The slewing motor hangs, shaft up, beneath a steel top plate. Your part is the seat between them.

Datum: the motor's axis and its flange face, z up.

- Motor: SAE A two-bolt flange, pilot 82.55 mm across and 6.35 high, M12 screws of class 12.9, 106.4 apart, that reach 14.5 mm past the flange face.
- Top plate: underside at z 16. The pinion's bearing sits flush with it, in an 80 mm seat.
- A loose spacer, 82.3 across and 9.5 long, stands on the pilot and keeps the bearing in. It needs about 0.15 mm of play, so this height matters.

The motor's torque peaks at 800 Nm, when the grapple is forced round. Around the axis there is room for 53 mm to the body's wall, 53 mm to the guard's back and 73 mm to each side. Expect rain and shocks. 250 a year.

Height and alignment decide this part, and welding spoils both. So it is laser-cut from 20 mm S355, welded on, then faced to 16 mm from the top plate and bored in line with the bearing's seat. That leaves 16 - 6.35 - 9.5 = 0.15 mm for the spacer.

The outline is an oval: R50 round the pilot and R14 round each screw. It leaves 8.7 mm of metal outside the bore, with 5.9 mm between bore and threads, and stays inside the wall and the guard.

The 82.55 mm bore runs right through, so it centres the motor's pilot and takes the spacer too. A 0.5 mm chamfer leads the pilot in.

The M12 threads go through the full thickness. At 800 Nm each screw sees 800 / 0.1064 = 7.5 kN sideways. Friction under the flange must hold that: at 0.15, on clean bare faces, each screw has to clamp with 7.5 / 0.15 = 50 kN. That is 50,000 / 84.3 = 593 MPa in an M12, where class 12.9 yields at 1080, and 14.5 mm of thread in S355 carries it.

The part in CadQuery (millimetres):

```python
"""Motor pad. z = 0 is the face that the motor's flange bears on."""

from math import sqrt
import cadquery as cq

LEAD_IN = 0.5  # chamfer at seats and spigots
PILOT_D = 82.55
MOTOR_HOLES = 106.4
PAD_T, PAD_R, PAD_EAR_R = 16, 50, 14
MOTOR_THREAD = 12  # tapped right through

MOTOR_SCREWS = [(side * MOTOR_HOLES / 2, 0) for side in (-1, 1)]


def oval_flange(radius, ear_radius):
    """The outline of a disc and two ears, joined by their outside tangents."""
    ear_x = MOTOR_HOLES / 2
    nx = (radius - ear_radius) / ear_x  # the tangents' normal
    ny = sqrt(1 - nx**2)
    x, y = radius * nx, radius * ny
    ex, ey = ear_x + ear_radius * nx, ear_radius * ny
    return (
        cq.Workplane("XY")
        .moveTo(ex, -ey)
        .threePointArc((ear_x + ear_radius, 0), (ex, ey))
        .lineTo(x, y)
        .threePointArc((0, radius), (-x, y))
        .lineTo(-ex, ey)
        .threePointArc((-ear_x - ear_radius, 0), (-ex, -ey))
        .lineTo(-x, -y)
        .threePointArc((0, -radius), (x, -y))
        .close()
    )


part = (
    oval_flange(PAD_R, PAD_EAR_R)
    .extrude(PAD_T)
    .faces(">Z")
    .workplane(origin=(0, 0, PAD_T))
    .hole(PILOT_D)
)
part = (
    part.faces("<Z")
    .edges(cq.selectors.NearestToPointSelector((0, 0, 0)))
    .chamfer(LEAD_IN)
)
part = (
    part.faces(">Z")
    .workplane(origin=(0, 0, PAD_T))
    .pushPoints(MOTOR_SCREWS)
    .hole(MOTOR_THREAD)
)

result = part
```
